- Closes the top of a 1U rack router; 20,000 a year, indoors.
- Datum: the case's lower left rear corner, seen from behind; x right, y forward, z up, in mm. Case 443 x 210 x 44.
- Tray: sides at x = 1.25 and 441.75, rear at y = 1, wall tops at z = 42.
- Tray's front lip: z = 43 to 44, back edge y = 193. Four ledges 24 wide, tops at z = 43, reach back to y = 186 at x = 89.5, 177.5, 265.5, 353.5.
- M3 threads at z = 38.5: rear x = 5.8, 130.8, 231, 338.6, 437.2; each side y = 92.
- Supplies, tops at z = 41.5, slide in from the rear at x = 13.2 to 64.8 and 72.7 to 124.3; upward play under 1.
- Fan openings, 36.6 across, at x = 294.6 and 382.2, z = 21.7.
- Rack ears: y = 166 to 210, up to z = 38.8.
- Carries 3 kg; four posts end at z = 42.6.

The front edge has no threads, so the lip and ledges must hold it. Five tongues step down at 30 degrees and reach 7 mm under the lip; between them four flats rest on the ledges. The seam is held from both sides and the lid slides in before it is screwed.

The sheet is 1 mm aluminium 5052, light and easy to fold, made in a progressive die. It is powder coated outside, with the inside, tongues and countersinks bare for earthing. Flanges 10 mm deep carry seven countersunk holes.

The rear flange is cut away over the supplies. It steps up to z = 40.5 at the fans, whose openings end at z = 40. The side flanges step up to z = 39, just over the ears.

Four ribs pressed 0.9 mm down, 138 mm long, run over the supplies. Their faces lie at z = 42.1, which leaves 0.6 mm of play and gives the supplies smooth runners.

The part in FreeCAD (millimetres):

```python
"""Lid."""

from math import cos, radians, tan
import FreeCAD as App
import Part
from FreeCAD import Vector

WIDTH, DEPTH, HEIGHT = 443, 210, 44
T, R = 1.0, 1.0  # sheet of tray and lid, inside bend radius
BEND = T + R
REAR = T
WALL_TOP = HEIGHT - BEND
SEAM = 0.2  # gap where two walls meet
LIP_Y = 193  # the front wall's lip and returns reach back to here
FLANGE_Z, FLANGE_STEP_Y, FLANGE_STEP_Z = 34, 162, 39  # the lid's flanges step up over the ears
TONGUE, JOGGLE = 7, 30  # the lid's tongues reach under the lip, and the lip's ledges under the lid: length, angle
JOGGLE_RUN, RELIEF = T / tan(radians(JOGGLE)), 1.2
LEDGE_W, LEDGE_X = 24, [WIDTH / 2 + 88 * (i - 1.5) for i in range(4)]
LID_SCREW_X, LID_SCREW_Y, LID_SCREW_Z = (5.8, 130.8, 231, 338.6, 437.2), 92, 38.5
M3_HEAD = 5
M3_SUNK_HOLE = 3.6
FAN_X = (294.6, 382.2)
NOTCH_W, NOTCH_Z = 39.4, 40.5  # the lid's flange steps round each grille
BAY_W = 51.6
BAY_PITCH = 59.5
GUIDE_X = [13.2 + BAY_PITCH * i for i in range(3)]
BAY_X = GUIDE_X[:2]
RIB_X = [x + BAY_W / 2 + side * 13.7 for x in BAY_X for side in (-1, 1)]
RIB_Y, RIB_L, LID_RIB_H, PAD_R = 85, 138, 0.9, 0.8

X, Y, Z = Vector(1, 0, 0), Vector(0, 1, 0), Vector(0, 0, 1)
YZ = App.Rotation(Vector(1, 1, 1), 120)  # normal to +x
XZ = App.Rotation(X, 90)  # normal to -y


def about(middle, size):
    return middle - size / 2, middle + size / 2


def block(xs, ys, zs):
    """A box between two values on each axis."""
    size = [abs(b - a) for a, b in (xs, ys, zs)]
    return Part.makeBox(*size, Vector(min(xs), min(ys), min(zs)))


def edges_along(shape, axis):
    """The straight edges that run along an axis."""
    return [e for e in shape.Edges if isinstance(e.Curve, Part.Line) and e.Curve.Direction.cross(axis).Length < 1e-6]


def folded(plane, points, span, t=T, r=R):
    """Sheet whose middle runs through the points, bent at each corner, between two offsets of the plane."""
    points = [Vector(p[0], p[1], min(span)) for p in points]
    outline = []
    # out along one side of the sheet and back along the other
    for path in (points, points[::-1]):
        ways = [(b - a).normalize() for a, b in zip(path, path[1:])]
        sides = [Vector(-way.y, way.x, 0) * (t / 2) for way in ways]
        here = path[0] + sides[0]
        outline.append(Part.LineSegment(path[0] - sides[0], here))
        for i, corner in enumerate(path[1:-1]):
            a, b = ways[i], ways[i + 1]
            half = a.getAngle(b) / 2
            setback = (r + t / 2) * tan(half)
            p = corner - a * setback + sides[i]
            q = corner + b * setback + sides[i + 1]
            inward = (b - a).normalize()
            centre = corner + inward * ((r + t / 2) / cos(half))
            outline.append(Part.LineSegment(here, p))
            outline.append(Part.Arc(p, centre - inward * centre.distanceToPoint(p), q))
            here = q
        outline.append(Part.LineSegment(here, path[-1] + sides[-1]))
    face = Part.Face(Part.Wire([curve.toShape() for curve in outline]))
    sheet = face.extrude(Z * abs(span[1] - span[0]))
    sheet.Placement = App.Placement(Vector(0, 0, 0), plane)
    return sheet


def emboss(sheet, middle, length, width, height, t):
    """A pad with walls at 45 degrees, pressed down from the underside of the sheet."""
    long, wide = length + 2 * height, width + 2 * height
    pad = Part.makeBox(wide, long, height + t / 2, middle - Vector(wide / 2, long / 2, height))
    pad = pad.makeFillet(PAD_R + height, edges_along(pad, Z))
    rim = [e for e in pad.Edges if e.CenterOfMass.z < middle.z - height + 0.01]
    pad = pad.makeChamfer(height, rim)
    hollow = pad.translated(Z * t)
    return sheet.fuse(pad).cut(hollow)


def countersink(sheet, points, way, head, hole, angle=90):
    for point in points:
        sheet = sheet.cut(Part.makeCylinder(hole / 2, T, point, way))
        sheet = sheet.cut(Part.makeCone(head / 2, 0, head / 2 / tan(radians(angle / 2)), point, way))
    return sheet


LID_RIBS = [(Vector(x, RIB_Y, HEIGHT - T), RIB_L, 2, LID_RIB_H) for x in RIB_X]
TONGUE_EDGES = [BEND + 1, *[edge for x in LEDGE_X for edge in about(x, LEDGE_W + 2 * RELIEF)], WIDTH - BEND - 1]
TONGUES = list(zip(TONGUE_EDGES[::2], TONGUE_EDGES[1::2]))

mid, top = T / 2, HEIGHT - T / 2
low = LIP_Y - 0.5
side_end = low - JOGGLE_RUN - 1
bays = BAY_X[0], BAY_X[1] + BAY_W

lid = folded(YZ, [(mid, FLANGE_Z), (mid, top), (side_end, top)], (BEND, WIDTH - BEND))
parts = [folded(XZ, [(mid, FLANGE_Z), (mid, top), (WIDTH - mid, top), (WIDTH - mid, FLANGE_Z)], (-BEND, -side_end))]
# tongues under the lip and flats on its ledges take turns, so that the seam is pinched shut
for span in TONGUES:
    parts.append(folded(YZ, [(side_end, top), (low - JOGGLE_RUN, top), (low, top - T), (LIP_Y + TONGUE, top - T)], span))
for x in LEDGE_X:
    parts.append(block(about(x, LEDGE_W), (side_end, LIP_Y - SEAM), (HEIGHT - T, HEIGHT)))
for x in (0, WIDTH - T):
    parts.append(block((x, x + T), (T + SEAM, LIP_Y - SEAM), (FLANGE_Z, WALL_TOP)))
parts.append(block((0, WIDTH), (0, T), (FLANGE_Z, WALL_TOP)))
lid = lid.multiFuse(parts).removeSplitter()

# the rear flange is cut away over the bays and steps round the grilles
lid = lid.cut(block(bays, (0, BEND), (FLANGE_Z, HEIGHT)))
lid = lid.fuse(block((bays[0] + 1, bays[1] - 1), (REAR, BEND), (HEIGHT - T, HEIGHT)))
for x in FAN_X:
    notch = block(about(x, NOTCH_W), (0, T), (FLANGE_Z - 4, NOTCH_Z))
    lid = lid.cut(notch.makeFillet(3, edges_along(notch, Y)))
lid = lid.removeSplitter()
corners = []
for edge in edges_along(lid, Y):
    centre = edge.CenterOfMass
    if BEND < centre.x < WIDTH - BEND and centre.y < T and abs(centre.z - FLANGE_Z) < 0.01:
        corners.append(edge)
lid = lid.makeFillet(1.5, corners)

# the side flanges step up over the ears
step = [(FLANGE_STEP_Y - 3, FLANGE_Z), (DEPTH, FLANGE_Z), (DEPTH, FLANGE_STEP_Z), (FLANGE_STEP_Y + 2, FLANGE_STEP_Z)]
step = Part.makePolygon([Vector(0, y, z) for y, z in step + step[:1]])
lid = lid.cut(Part.Face(step).extrude(X * WIDTH))
for rib in LID_RIBS:
    lid = emboss(lid, *rib, T)

lid = countersink(lid, [Vector(x, 0, LID_SCREW_Z) for x in LID_SCREW_X], Y, M3_HEAD, M3_SUNK_HOLE)
lid = countersink(lid, [Vector(0, LID_SCREW_Y, LID_SCREW_Z)], X, M3_HEAD, M3_SUNK_HOLE)
lid = countersink(lid, [Vector(WIDTH, LID_SCREW_Y, LID_SCREW_Z)], -X, M3_HEAD, M3_SUNK_HOLE)

result = lid.removeSplitter()
Part.show(result)
```
